Underside of a hair straightener's fixed arm; it also carries the hinge and half of the cord's swivel housing. 200,000 a year.

- Datum: hinge axis; x toward the cord, z up into the arm.
- Arm's shell: 2 mm wall, inside 38 wide at the plate and 24 at the handle; edge at z 3.5 to x −123, then z 2 along the neck.
- Screws, 2.2 × 7, into bosses ending at: (−113.5, ±9) z 3.5; (−16.3, ±7.5) z −2.7; (10, ±6) and (32.5, ±6.5) z 0.
- Circuit board: 20 wide, x −88 to −19.5, underside z −0.7, at mains voltage. Two screw heads hang 1.8 below it, at (−55.7, −5) and (−23, −6.8).
- Power button: 11.6 × 4.4 oval through the arm's −y side, centred at x −46.7, z 4.5; its back lies at y −9.2.
- Moving arm: 4.95 pin, cheeks 19.2 apart with a radius of 5.7, face at z −6.2 when closed. Between the cheeks it is open behind x −10. It opens 10.5°, until its rear edge meets the lower half-barrel.
- Spring on the pin: 9.4 across, 8.3 wide; its leg pushes up 56 N at x −11, z 4.7.
- Grommet for two wires to the moving arm: 5 mm hole, 1.5 mm wall.
- Swivel: 14.6 flange, x 43.3 to 46.7, on a 10 mm journal. Contact holder, fixed: 15.7 disc with flats at y ±4, x 21.5 to 24.5. Upper half-barrel: 21 outside, 16 inside, to x 51.
- Split trim ring round both half-barrels: 19.4 inside, x 40 to 46.2.
- Cord pull: 156 N at x 56, any direction.
- Hot plate, 232 °C, ends at x −128. Rubber cushions press its carrier's end, 18 wide, down onto this part at z 8.

One moulding in PPS-GF40 joins plate guard, tray, hinge and tail, so the cord's pull runs through one piece from the tail to the shell's screws.

The tray has 1.5 mm walls. Its floor lies at z −4.2, which leaves 2 mm under the board for solder joints and screw heads, and 2 mm to the moving arm.

Two ears, 3.5 mm thick, stand 0.3 mm inside the cheeks. Side pins core their holes small, and both are then reamed in line to 5.0, because play here shows at the plate tips.

Between the ears a roofed nest holds the spring. It opens only downward, which parts the spring from the board and the wires above it. Webs run forward from the ears along the tray's walls to x −60 and stiffen the tail against a side pull.

The lower half-barrel has ribs on both sides of the contact holder and of the flange, with about 4 mm of plastic behind the flange. Keys beside the holder's flats stop it turning. Two 1.6 mm dowels in that plastic keep the halves in line. Eight countersunk holes take the screws.

The part in FreeCAD (millimetres):

```python
"""Control cover."""

import FreeCAD as App
import Part
from FreeCAD import Vector
from math import cos, pi, radians, sin, tan

NOSE_X, REAR_X, CROWN = -243.5, 13, 15
NOSE_ROUND = 11
REAR_ROUND = 5
HEAD_HALF, HANDLE_HALF, SHOULDER = 21, 14, (-124, -105)
HEAD_FULL, HANDLE_FULL = 2.7, 3.3  # powers of the crowned sections
HEAD_RIM, NECK_RIM = 3.5, 2
HEAD_STEP = (-123, -120.5)
WALL, COVER, SEAM, DRAFT = 2, 1.5, 0.15, 1
NECK_SCREWS = [(-113.5, -9), (-113.5, 9)]
TRAY_SCREWS = [(-16.3, -7.5), (-16.3, 7.5)]
BOSS_D = 5
CLEAR_D = 2.4
SINK_D = 4.4
PLATE_X = -178
PLATE_L = 100
PLATE_W = 38
ROOF_Z = 8
END_GAP = 0.5
POCKET_END = PLATE_X + PLATE_L / 2 + END_GAP
TRAY_Z, TRAY_X = -4.2, (-88, -6.4)  # 2 clear of the lower arm when the plates meet
TRAY_RIM = [(TRAY_X[0] - 0.5, NECK_RIM), (TRAY_X[0] + 3.5, 0)]
EAR_Y, EAR_DEPTH, WEB_X, WEB_H = (5.8, 9.3), 9.5, -60, 4.8  # the webs pass 0.6 under the button
NEST_X, NEST_R, NEST_WALL = -11.5, 5.2, 1.3  # the spring's nest between the ears
GROMMET_X, GROMMET_D = -16.8, 5
PIVOT_HOLE = 5
WIRE = 1.8
COIL_R = 3.8
BARREL_R, BARREL_X, RING_X, GROOVE_R = 10.5, (6.5, 51), (40, 46.2), 9.7
BORE_R = 8
JOURNAL_R = 5
FLANGE_X = (43.3, 46.7)
TAIL_SCREWS, BARREL_SCREWS, TAIL_SEAT = [(10, -6), (10, 6)], [(32.5, -6.5), (32.5, 6.5)], -2  # into the arm's shell, and into the upper half-barrel
DOWELS = [(48.7, -7.6), (48.7, 7.6)]
DOWEL_D = 1.6
SOCKET_X = (21.5, 24.5)
SOCKET_H = 8


def across(points, half=40, bend=None):
    """Extrudes a side view across the arm. With a bend, an arc through it closes the outline."""
    corners = [Vector(x, -half, z) for x, z in points]
    if bend:
        arc = Part.Arc(corners[-1], Vector(bend[0], -half, bend[1]), corners[0]).toShape()
        outline = Part.Wire(Part.makePolygon(corners).Edges + [arc])
    else:
        outline = Part.makePolygon(corners + corners[:1])
    return Part.Face(outline).extrude(Vector(0, 2 * half, 0))


def along(points, x0, x1):
    """Extrudes a cross-section (y, z) along the arm."""
    corners = [Vector(x0, y, z) for y, z in points]
    return Part.Face(Part.makePolygon(corners + corners[:1])).extrude(Vector(x1 - x0, 0, 0))


def block(x, y, z):
    return Part.makeBox(x[1] - x[0], y[1] - y[0], z[1] - z[0], Vector(x[0], y[0], z[0]))


def drafted(x, y, z0, z1):
    """A block that measures x by y at z0 and narrows toward z1."""
    (x0, x1), (y0, y1) = x, y
    lean = abs(z1 - z0) * tan(radians(0.6))
    side = across([(x0, z0), (x1, z0), (x1 - lean, z1), (x0 + lean, z1)])
    return side.common(along([(y0, z0), (y1, z0), (y1 - lean, z1), (y0 + lean, z1)], x0 - 1, x1 + 1))


def inner_corner(x, y, way, height):
    """Fills the inner corner between two drafted blocks, up to a radius that grows with the height."""
    size = 0.5
    fill = Part.makeBox(size, size, height, Vector(x, min(y, y + way * size), 0))
    return fill.cut(Part.makeCone(0, height * tan(radians(0.6)), height, Vector(x, y, 0)))


def round_below(body, radius):
    """Rounds the lowest edges that run along the arm."""
    low = body.BoundBox.ZMin + 0.1
    edges = [e for e in body.Edges if e.BoundBox.ZMax < low and e.BoundBox.XLength > e.BoundBox.YLength]
    return body.makeFillet(radius, edges)


def posts(spots, d, z0, z1, draft):
    """Round posts or holes that are d across at z0 and widen by the draft toward z1."""
    height, way = abs(z1 - z0), Vector(0, 0, 1 if z1 > z0 else -1)
    shapes = []
    for x, y in spots:
        start = Vector(x, y, z0)
        post = Part.makeCone(d / 2, d / 2 + height * tan(radians(draft)), height, start, way)
        # the seams of the barrel's bosses face outward, into its wall
        shapes.append(post.rotated(start, Vector(0, 0, 1), -90 if y > 0 else 90))
    return shapes


def countersinks(spots, z):
    """For screws that go in toward +z, flush at z."""
    clear, sink = CLEAR_D / 2, SINK_D / 2
    profile = [(0, z - 1), (sink, z - 1), (sink, z), (clear, z + sink - clear), (clear, z + 4), (0, z + 4), (0, z - 1)]
    face = Part.Face(Part.makePolygon([Vector(r, 0, h) for r, h in profile]))
    tool = face.revolve(Vector(0, 0, 0), Vector(0, 0, 1), 360)
    return [tool.translated(Vector(x, y, 0)) for x, y in spots]


def turned(points):
    """Revolves (x, r) about X."""
    corners = [Vector(x, r, 0) for x, r in points]
    return Part.Face(Part.makePolygon(corners + corners[:1])).revolve(Vector(0, 0, 0), Vector(1, 0, 0), 360)


def curve(z, *points):
    """A line between two points, or a smooth cubic curve with four or six poles."""
    poles = [Vector(x, y, z) for x, y in points]
    if len(poles) == 2:
        return Part.LineSegment(*poles).toShape()
    spans = len(poles) // 2 - 1
    spline = Part.BSplineCurve()
    spline.buildFromPolesMultsKnots(poles, [4] + [2] * (spans - 1) + [4], [float(k) for k in range(spans + 1)], False, 3)
    return spline.toShape()


def dome(inset):
    """The form that lies so far inside an arm's outer form: a loft through plan views."""
    sections = []
    for rise in (-0.3, 0, 0.25, 0.5, 0.7, 0.85, 0.94, 0.98, 0.997):
        height = rise * (CROWN - inset - NECK_RIM)
        full = lambda power: (1 - max(rise, 0) ** power) ** (1 / power)
        lean = height * tan(radians(DRAFT))
        head = (HEAD_HALF - inset) * full(HEAD_FULL) - lean
        handle = (HANDLE_HALF - inset) * full(HANDLE_FULL) - lean
        nose = NOSE_X + inset + (NOSE_ROUND - inset) * (1 - full(2.4)) + lean
        rear = REAR_X - inset - (REAR_ROUND - inset) * (1 - full(3)) - lean
        a, b, (s0, s1) = 0.62 * head, 0.62 * handle, SHOULDER
        z = NECK_RIM + height
        sections.append(Part.Wire([  # the nose and the rear are one curve each
            curve(z, (nose + a, -head), (nose + 0.65 * a, -head), (nose, -0.55 * head),
                  (nose, 0.55 * head), (nose + 0.65 * a, head), (nose + a, head)),
            curve(z, (nose + a, head), (s0, head)),
            curve(z, (s0, head), (s0 + 10, head), (s1 - 12, handle), (s1, handle)),
            curve(z, (s1, handle), (rear - b, handle)),
            curve(z, (rear - b, handle), (rear - 0.5 * b, handle), (rear, 0.6 * handle),
                  (rear, -0.6 * handle), (rear - 0.5 * b, -handle), (rear - b, -handle)),
            curve(z, (rear - b, -handle), (s1, -handle)),
            curve(z, (s1, -handle), (s1 - 12, -handle), (s0 + 10, -head), (s0, -head)),
            curve(z, (s0, -head), (nose + a, -head)),
        ]))
    return Part.makeLoft(sections, True, False, False, 8)


def end_bar():
    """The rounded bar that guards the plate's rear end."""
    x, half_x, half_y, r, depth = POCKET_END + 1.5, 1.5, (PLATE_W - 1.6) / 2, 1.4, 2.7
    top, low, lean = HEAD_RIM, HEAD_RIM - depth, depth * tan(radians(DRAFT))
    corner = Part.makeCone(r - lean, r, depth, Vector(x + half_x - r, half_y - r, low), Vector(0, 0, 1), 90)
    corners = [corner, corner.mirror(Vector(x, 0, 0), Vector(1, 0, 0))]
    corners += [c.mirror(Vector(0, 0, 0), Vector(0, 1, 0)) for c in corners]
    sides = across([(x - half_x, top), (x + half_x, top), (x + half_x - lean, low), (x - half_x + lean, low)], half_y - r)
    ends = along([(-half_y, top), (half_y, top), (half_y - lean, low), (lean - half_y, low)], x - half_x + r, x + half_x - r)
    bar = sides.multiFuse([ends, *corners]).removeSplitter()
    return bar.makeFillet(1.1, [e for e in bar.Edges if e.BoundBox.ZMax < low + 0.1])


def cover_plate(x0, x1):
    """A cover between x0 and x1 that lies flush in the rim, with its end wall and bar."""
    x = POCKET_END
    rim = [(x0, HEAD_RIM), (HEAD_STEP[0], HEAD_RIM), (HEAD_STEP[1], NECK_RIM), (x1, NECK_RIM)]
    return (
        across([*rim, *((u, z + COVER) for u, z in rim[::-1])])
        .fuse(across([(x, HEAD_RIM), (x + 1.5, HEAD_RIM), (x + 1.3, ROOF_Z), (x + 0.06, ROOF_Z)]))
        .common(dome(WALL + SEAM))
        .fuse(end_bar())
        .cut(block((x - 1, x + 2), (-7, 7), (HEAD_RIM + COVER, CROWN)))  # wire notch
    )


def barrel_room():
    """The inside of the tail barrel: screw bosses, and ribs for the contact holder (the socket) and for the swivel's flange."""
    def rib(x0, x1, r):
        lean = (BORE_R - r) * tan(radians(4))
        return [(x0 + lean, BORE_R), (x0 + 2 * lean, r), (x1 - lean, r), (x1, BORE_R)]

    run = JOURNAL_R + 0.1
    room = turned([(BARREL_X[0] - 1, 0), (BARREL_X[0] - 1, BORE_R), *rib(SOCKET_X[0] - 1.8, SOCKET_X[0] - 0.1, 6.8), *rib(SOCKET_X[1], SOCKET_X[1] + 1.7, 6.8),
                   (FLANGE_X[0] - 2, BORE_R), (FLANGE_X[0] - 1.85, run), (FLANGE_X[0] - 0.3, run), (FLANGE_X[0] - 0.15, BORE_R),
                   (FLANGE_X[1] + 0.1, BORE_R), (FLANGE_X[1] + 0.25, run), (BARREL_X[1] + 1, run), (BARREL_X[1] + 1, 0)])
    spread = 2 * BARREL_R * tan(radians(0.6))
    x, half_x, half_y = sum(SOCKET_X) / 2, (0.9 + spread) / 2, (6 + spread) / 2
    keys = [  # keys on the socket's flats
        drafted((x - half_x, x + half_x), (y - half_y, y + half_y), -BARREL_R, 0)
        for y in (-SOCKET_H / 2 - 3.2, SOCKET_H / 2 + 3.2)
    ]
    return room.cut(posts(BARREL_SCREWS, 7, 0, -BARREL_R, 0.6)).cut(keys)


def barrel():
    """The whole tail barrel, solid, with the groove for the trim ring."""
    end = BARREL_X[1] - 0.3
    body = turned([(BARREL_X[0] - 0.3, 0), (BARREL_X[0] + 0.3, BARREL_R), (RING_X[0] - 0.1, BARREL_R), (RING_X[0] - 0.05, GROOVE_R), (RING_X[1] + 0.05, GROOVE_R),
                   (RING_X[1] + 0.1, BARREL_R), (end, BARREL_R), (BARREL_X[1] + 0.3, 0)])
    rim = [e for e in body.Edges if all(abs(v.X - end) < 0.01 for v in e.Vertexes)]
    return body.makeFillet(1.6, rim)


def tail_slots(width):
    """Blocks with a round end that run forward from the tail screws, below the barrel's seam. They stay solid in the barrel's hollow."""
    depth = BARREL_R + 2
    top, low = width / 2, width / 2 + depth * tan(radians(0.6))
    blocks = [
        along([(y - low, 1 - depth), (y + low, 1 - depth), (y + top, 1), (y - top, 1)], x - 6, x)
        for x, y in TAIL_SCREWS
    ]
    return blocks + posts(TAIL_SCREWS, width, 1, 1 - depth, 0.6)


def tray(inset):
    """The board's tray, outside or so far inside, up to the neck's face."""
    half, ramp, rear = HANDLE_HALF - WALL - SEAM - inset, TRAY_X[0] + 0.4 * inset, TRAY_X[1] - 1.35 * inset
    top = NECK_RIM + COVER + inset
    trough = along([(-half - 0.06, top), (-half + 0.08, TRAY_Z + inset), (half - 0.08, TRAY_Z + inset), (half + 0.06, top)], -110, 0)
    return round_below(trough, 2 - inset).common(
        across([(ramp - 5.5, NECK_RIM + inset), (ramp, TRAY_Z + inset), (rear - 0.15, TRAY_Z + inset), (rear, top),
                (ramp - 5.5, top)])
    )


def cover_room():
    """The hollows of the control cover that open toward the shell: the tray and the barrel."""
    front, lean = NEST_R + WALL, 12 * tan(radians(DRAFT))
    return (
        barrel_room()
        .cut(tail_slots(BOSS_D + 2))
        .common(across([(front + lean, -12), (60, -12), (60, 12), (front - lean, 12)]))
        .fuse(tray(COVER))
    )


def nest():
    """The spring's nest. It opens only toward the lower arm, cradles the coil and seats the upper leg."""
    r, front, half, seat, lean = NEST_R, NEST_X, EAR_Y[0], COIL_R + WIRE / 2, radians(DRAFT)
    middle = lean / 2 + pi / 4
    sides = along([(-half - 0.15, -12), (half + 0.15, -12), (half - 0.08, 8), (0.08 - half, 8)], -20, 20)
    outline = [
        (0, r),
        (front + 3.5, r),
        (front + 2.5, seat),
        (front, seat),
        (front - 0.3, -12),
        (r / cos(lean) + 12 * tan(lean), -12),
        (r * cos(lean), r * sin(lean)),
    ]
    return across(outline, half + 1, (r * cos(middle), r * sin(middle))).common(sides)


def hood():
    """The hinge ears and the roof between them, which part the spring from the board and the wires."""
    r, front, half, step = NEST_R + NEST_WALL, NEST_X - NEST_WALL - 0.2, EAR_Y[0] + NEST_WALL, TRAY_X[1] - 1.5
    roof = across([(0, r), (-20, r), (-20, 0), (r, 0)], HANDLE_HALF, (r * cos(pi / 4), r * sin(pi / 4)))
    depth = -(TRAY_Z + COVER / 2)
    lean = depth * tan(radians(0.6))
    foot = drafted((front - lean, step + lean), (-half - lean, half + lean), -depth, 0)
    return (
        drafted((step, r + 1), (-EAR_Y[1], EAR_Y[1]), 0, r + 1)
        .multiFuse([
            drafted((front, 0), (-half, half), 0, r + 1),
            inner_corner(step, half, -1, r + 1),
            inner_corner(step, -half, 1, r + 1),
        ])
        .common(roof)
        .fuse(foot)
    )


def webs():
    """They run from the ears forward onto the tray's walls."""
    inner, outer, step = HANDLE_HALF - WALL - SEAM - COVER + 0.05, HANDLE_HALF - WALL - 0.3, TRAY_X[1] - 0.1
    web = (
        drafted((WEB_X, step), (inner, outer), 0, WEB_H)
        .multiFuse([
            drafted((step - 1.9, step), (EAR_Y[0], outer), 0, WEB_H),
            inner_corner(step - 1.9, inner, 1, WEB_H),
        ])
        .common(across([(WEB_X, 0), (0, 0), (0, WEB_H + 1), (NEST_X, WEB_H + 1)]))
    )
    return [web, web.mirror(Vector(0, 0, 0), Vector(0, 1, 0))]


def make_control_cover(pivot_hole=PIVOT_HOLE):
    # the ears' undersides, which carry the barrel
    ears = round_below(drafted((TRAY_X[1] - 1.6, BARREL_X[0] + 0.6), (-EAR_Y[1], EAR_Y[1]), 0, -EAR_DEPTH), 3)
    return (
        ears
        .fuse(tray(0))
        .fuse(barrel())
        .cut(across([(TRAY_X[0] - 8, NECK_RIM), *TRAY_RIM, (60, 0), (60, CROWN), (TRAY_X[0] - 8, CROWN)]))
        .fuse(cover_plate(POCKET_END, TRAY_RIM[0][0]))
        .cut(cover_room())
        .fuse(hood())
        .fuse(webs())
        .cut(nest())
        .cut(Part.makeCylinder(pivot_hole / 2, 30, Vector(0, -15, 0), Vector(0, 1, 0)))
        .cut(posts([(GROMMET_X, 0)], GROMMET_D, TRAY_Z + COVER + 0.1, TRAY_Z, 0.6))
        .fuse(posts(DOWELS, DOWEL_D, 0, 1.5, -DRAFT))
        .cut(countersinks(NECK_SCREWS, NECK_RIM))
        .cut(countersinks(TRAY_SCREWS, TRAY_Z))
        .cut(countersinks(TAIL_SCREWS + BARREL_SCREWS, TAIL_SEAT))
        .cut(posts(TAIL_SCREWS + BARREL_SCREWS, SINK_D, TAIL_SEAT, -BARREL_R, DRAFT))
        .removeSplitter()
    )


result = make_control_cover()
Part.show(result)
```
